The carrier moves a vacuum valve's gate up and down by 176 mm. Datum: the centre of its ball circle.

- 24 pairs of 10 mm balls on a 130 mm circle, astride the centre lines, are caged in it. They roll between two 172 mm plates, which draw together to 14.2 mm apart.
- A round-ended block, 66 mm high and 22 mm wide, keeps the plates in line. It slides in the carrier from the centre to 10.5 mm above.
- A 22 mm roller on an 88 mm crank drives it, swinging half a turn out to the right. At both dead centres the roller is on the centre line, 141 mm below the datum. The carrier must not stop the crank there.
- Four 19 mm wheels on 6 mm pins run in side tracks, 98.3 mm either side. The rails stand 210 mm apart.
- Four 6 mm pads keep the plates off it.

Crank torque reaches 27.8 N·m. Vacuum, 150 °C.

Twelve millimetres of 304 plate leaves 1.1 mm to each drawn-in plate. The blank is laser cut, then slots and holes are milled or reamed, since balls and roller run on them.

The cross slot is 22.1 mm wide. It runs 6 mm past the centre line, which lets the crank go asin(6/88) = 3.9° beyond dead centre, and 1 mm past the roller's furthest point.

The wheels sit at +65 and −117 mm. Over that 182 mm the full torque puts only 27.8 / 0.182 = 153 N on a wheel. The plate is 207 mm wide there and 160 mm between, which with three windows saves moving weight.

Ball holes are 10.1 mm. The block's slot is 22.2 mm wide and 79 mm long, so the block never reaches its ends. Pins and pads seat on spot faces 0.5 mm deep, cut in one set-up, so they share one level even if the plate is bowed.

CAD program (CadQuery, mm):

```python
"""Carrier."""

from math import sqrt
import cadquery as cq

BODY_W = 230
BODY_H = 475
WEB_T = 5
ROOM_W = BODY_W - 2 * WEB_T
RAIL_H = 5
BONNET_T = 8
BONNET_BOLT = 8
BODY_Z = BONNET_BOLT + 2 * BONNET_T
TOP_Z = BODY_Z + BODY_H
PORT_Z, SHAFT_Z = TOP_Z - BODY_W / 2, 155
CARRIER_T = 12
BALL_HOLE = 10.1
BALL_CIRCLE = 130
BALL_PAIRS = 24
RUN_OUT = 1.5
LAND = 1
RAMP = 9.5
OVERRUN = LAND + RAMP
BAKE_PLAY = 0.2  # room for PEEK to grow at 150 C
BLOCK_L, BLOCK_W = 66, 22
VENT_D, SPOKE_W, WINDOW_R = 92, 40, 6
SPOT_D, SPOT_DEPTH = 12, 0.5  # pads and wheel pins seat on spot faces of one set-up, whatever the plate's thickness and bow
PADS = [(x, z) for z in (46, -46) for x in (-62, 62)]  # they keep the drawn-in plates 1 off the carrier
PAD_D = 6
LEVER_R = 88
ROLLER = (8, 22, 7)
SLOT_Z = SHAFT_Z + LEVER_R - PORT_Z
SLOT_FROM, SLOT_TO = -6, LEVER_R + 1  # the cross slot runs on past dead centre, so that the carrier never stops the crank
CARRIER_W, CARRIER_TOP, CARRIER_FOOT = ROOM_W - 2 * RAIL_H - 3, 78, SLOT_Z - 22
WAIST_W, WAIST_H, WAIST_Z = 160, 156, -26
WINDOW, WINDOW_Z = (130, 36), -98
WHEEL = (6, 19, 6)
WHEEL_PLAY = 0.7
TRACK_DEPTH = 3.5
WHEEL_X = ROOM_W / 2 - RAIL_H + TRACK_DEPTH - WHEEL[1] / 2 - WHEEL_PLAY
WHEELS = [(x, z) for z in (65, -117) for x in (-WHEEL_X, WHEEL_X)]


def vents():
    """Two D-shaped windows, either side of an upright spoke."""
    x = SPOKE_W / 2
    y = sqrt((VENT_D / 2) ** 2 - x**2)
    return (
        cq.Workplane("XY")
        .moveTo(x, -y)
        .threePointArc((VENT_D / 2, 0), (x, y))
        .close()
        .extrude(-CARRIER_T)
        .edges("|Z")
        .fillet(WINDOW_R)
        .mirror("YZ", union=True)
    )


def carrier_blank():
    return (
        cq.Workplane("XY")
        .moveTo(0, (CARRIER_TOP + CARRIER_FOOT) / 2)
        .rect(CARRIER_W, CARRIER_TOP - CARRIER_FOOT)
        .extrude(-CARRIER_T)
        .pushPoints([(-CARRIER_W / 2, WAIST_Z), (CARRIER_W / 2, WAIST_Z)])
        .rect(CARRIER_W - WAIST_W, WAIST_H)
        .cutBlind(-CARRIER_T)
        .pushPoints([(0, WINDOW_Z)])
        .rect(*WINDOW)
        .cutBlind(-CARRIER_T)
        .edges("|Z")
        .fillet(WINDOW_R)
        .cut(vents())
    )


def carrier_slots():
    """The guide block's slot, and the cross slot for the roller."""
    guide = (
        cq.Workplane("XY")
        .pushPoints([(0, (OVERRUN + 1 - RUN_OUT) / 2)])
        .slot2D(BLOCK_L + OVERRUN + 1 + RUN_OUT, BLOCK_W + BAKE_PLAY, 90)
        .extrude(-CARRIER_T)
    )
    cross_h = ROLLER[1] + 0.1
    cross = (
        cq.Workplane("XY")
        .pushPoints([((SLOT_FROM + SLOT_TO) / 2, SLOT_Z)])
        .slot2D(SLOT_TO - SLOT_FROM + cross_h, cross_h)
        .extrude(-CARRIER_T)
    )
    return guide.union(cross)


carrier = carrier_blank().cut(carrier_slots())

result = (
    cq.Workplane("XY")
    .newObject([carrier.val()])
    # Evenly spaced places that straddle the centre lines.
    .polarArray(BALL_CIRCLE / 2, 180 / BALL_PAIRS, 360, BALL_PAIRS)
    .hole(BALL_HOLE)
    .pushPoints(WHEELS)
    .cboreHole(WHEEL[0], SPOT_D, SPOT_DEPTH)
    .pushPoints(PADS)
    .cboreHole(PAD_D, SPOT_D, SPOT_DEPTH)
)
```
